An air cylinder raises a boom through a spherical rod end, held by a pin between two welded lugs. One of these parts on each side keeps the rod end central.

- The lugs' inner faces are 52 mm apart, give or take 0.5 mm a side from welding.
- The ball is 25 mm wide, and its flat end faces are 24.4 mm across.
- The housing round the ball is 18 mm wide and 50 mm across. It may tilt by 5° and must not be touched.
- The pin is 20 mm.
- The cylinder's force goes through the pin; only small side forces reach this part.
- It must slip in by hand during assembly.
- Quantity: 400 a year.

Each side has 13.5 mm between ball and lug. I make the ring 13 mm long, which leaves 0.5 mm for the lugs' welding error, so it still slips in.

The bore is 20.5 mm, loose on the pin, as the ring only locates sideways. Outside it is 28 mm, enough to cover the ball's whole end face. At a 5° tilt the housing comes within about 2 mm of the ring at that diameter, so they do not touch.

With hardly any load, machining time matters more than strength. Free-cutting steel is turned, bored and parted off from bar in one go. All edges have 0.5 mm chamfers to help the pin through, and the ring is blackened against light rust.

CAD program (CadQuery, mm):

```python
"""Lug spacer."""

import cadquery as cq

LUG_GAP = 52
WELD_PLAY = 0.5  # a side, for the lugs' welding error
EYE_W = 25
SPACER_D, SPACER_BORE = 28, 20.5
LUG_SPACER_L = (LUG_GAP - EYE_W) / 2 - WELD_PLAY

d = SPACER_D
bore = SPACER_BORE
length = LUG_SPACER_L

ring = (
    cq.Workplane("XY")
    .circle(d / 2)
    .circle(bore / 2)
    .extrude(length)
    .faces("<Z or >Z")
    .edges()
    .chamfer(0.5)
)

result = ring
```
